Needed: the outer half of a split wheel, with its hub, for a skid-steered chair on soil. Datum: the tyre's middle plane on the axle line; z points outward.

- Tyre 3.50-6 with inner tube: bead seat 152 mm in diameter, flange 176 mm, flange's inner face at z = 36. The bent valve must be reachable from outside.
- Axle: 20 mm, shoulder at z = −9, end at z = 25, with a 6 mm parallel key 32 mm long. An M8 end screw with a 29 mm washer holds the wheel.
- Inner rim half: meets this one at z = 6, centred on a 140 mm diameter, with four M6 screws on a 114 mm circle from the inside.
- A fixed bearing lip, 48 mm bore and 58 mm outside, reaches out to z = −3 round the hub.
- Up to 160 N m when the other wheels slip; 1,250 N radial.
- Mud and hosing. 60 a year.

Sixty a year don't repay a casting pattern, so the wheel is turned from a 6061-T6 slug and its windows are milled.

The hub runs from z = −9 to 26. It ends 1 mm beyond the axle, so the end washer clamps the hub and not the shaft. Its 46 mm boss leaves 1 mm all round inside the bearing lip, a gap narrow enough to hold grease.

The broached keyway is the critical place. At 160 N m the key pushes with 14.5 kN on about 77 mm², or 190 MPa, against some 275 MPa at yield.

Four curved windows leave four spokes. A 10 mm notch leads the valve into one window, where a pump can reach it. The M6 holes lie in the spokes and are blind, 18 mm deep, so no thread opens to the mud outside. A 3 mm step on the back centres the other half. The wheel is tumbled and powder coated. The bore with its keyway, both ends of the hub, the step and face that meet the other half, and the M6 threads are masked: the bore has only 0.03 mm of play on the axle, and a coat of some 0.08 mm a side would close it.

The part in build123d (millimetres):

```python
"""Wheel."""

import math
from functools import cache
from build123d import *

RIM_R = 88
BEAD_R = 76
RIM_HALF = 36
RIM_FACE = 42
HUB_BOSS, HUB_BOSS_R, HUB_BACK, HUB_FRONT, RIM_PILOT_R = -9, 23, 6, 26, 70
SPOKES, WINDOW_IN, WINDOW_OUT = 4, 25, 64
RIM_SCREW_R = 57
RIM_SCREW_ANGLE = 88
VALVE_ANGLE = 48
VALVE_Z = 15
AXLE_D = 20
KEY = 6
KEY_PLAY = 0.04
Z = Vector(0, 0, 1)
DOWN = (Align.CENTER, Align.CENTER, Align.MAX)
CUT = Mode.SUBTRACT


def place(origin, z=Z, x=None):
    return Location(Plane(origin, x_dir=x, z_dir=z))


def polar(r, angle):
    return r * math.cos(math.radians(angle)), r * math.sin(math.radians(angle))


def half_section(*points):
    """Half the section of a turned piece, from (radius, z) corners, or (radius, z, the corner's own radius)."""
    with BuildSketch(Plane.XZ) as section:
        add(rounded_outline(0, *points))
    return section.sketch


def rounded_outline(r, *corners):
    """A plate's outline; a corner is (x, y), or (x, y, its own radius)."""
    with BuildSketch() as outline:
        Polygon(*[c[:2] for c in corners], align=None)
        for c in corners:
            if radius := c[2] if len(c) > 2 else r:
                fillet(outline.vertices().sort_by_distance((*c[:2], 0))[0], radius)
    return outline.sketch


def drill(d, depth, way, *mouths):
    """Holes into the open part, whose mouths look along way."""
    with Locations(*[place(m, way) for m in mouths]):
        Cylinder(d / 2, depth, align=DOWN, mode=CUT)


def key_depth(key):
    return {3: 1.8, 6: 3.5}[key]


def keyway_top(shaft, key):
    return shaft / 2 + key - key_depth(key) + 0.3


def keyed_bore(shaft, key):
    with BuildSketch() as bore:
        Circle(shaft / 2 + 0.015)
        Rectangle(key + KEY_PLAY, keyway_top(shaft, key), align=(Align.CENTER, Align.MIN))
    return bore.sketch


def wheel_window():
    with BuildSketch() as window:
        with BuildLine():
            ThreePointArc(polar(WINDOW_IN, -22), polar(46, -2), polar(WINDOW_OUT, 20))
            ThreePointArc(polar(WINDOW_OUT, 20), polar(WINDOW_OUT, 50), polar(WINDOW_OUT, 82))
            ThreePointArc(polar(WINDOW_OUT, 82), polar(46, 58), polar(WINDOW_IN, 36))
            ThreePointArc(polar(WINDOW_IN, 36), polar(WINDOW_IN, 0), polar(WINDOW_IN, -22))
        make_face()
        fillet(window.vertices(), 5.5)
    return window.sketch


def valve_notch():
    with BuildSketch(Plane.XY.offset(HUB_BACK)) as notch:
        with Locations(polar(BEAD_R - 8, VALVE_ANGLE)):
            SlotCenterToCenter(30, 10, rotation=VALVE_ANGLE)
    return notch.sketch


HUB_BORE = AXLE_D + 0.03
WHEEL_DISH = [(HUB_BORE / 2, HUB_FRONT), (22, HUB_FRONT, 60), (70, HUB_FRONT + 3, 9), (76, RIM_FACE, 6)]
RIM_FLANGE = [(RIM_R, RIM_FACE, 4), (RIM_R, RIM_HALF), (BEAD_R, RIM_HALF, 1)]


def wheel_section():
    step = HUB_BACK + 3.2
    return half_section(*WHEEL_DISH, *RIM_FLANGE, (BEAD_R, step), (RIM_PILOT_R, step), (RIM_PILOT_R, HUB_BACK + 0.6), (RIM_PILOT_R - 0.6, HUB_BACK),
                        (HUB_BOSS_R, HUB_BACK, 1), (HUB_BOSS_R, HUB_BOSS + 1), (HUB_BOSS_R - 1, HUB_BOSS), (HUB_BORE / 2 + 0.5, HUB_BOSS), (HUB_BORE / 2, HUB_BOSS + 0.5))


@cache
def make_wheel():
    with BuildPart() as part:
        revolve(wheel_section(), Axis.Z)
        with BuildSketch(Plane.XY.offset(HUB_BOSS)):
            with PolarLocations(0, SPOKES):
                add(wheel_window())
            add(keyed_bore(AXLE_D, KEY))
        extrude(amount=RIM_FACE - HUB_BOSS, mode=CUT)
        extrude(valve_notch(), VALVE_Z + 5 - HUB_BACK, mode=CUT)
        drill(6, 18, -Z, *[(*polar(RIM_SCREW_R, RIM_SCREW_ANGLE + k * 360 / SPOKES), HUB_BACK) for k in range(SPOKES)])
    return part.part


result = make_wheel()
```
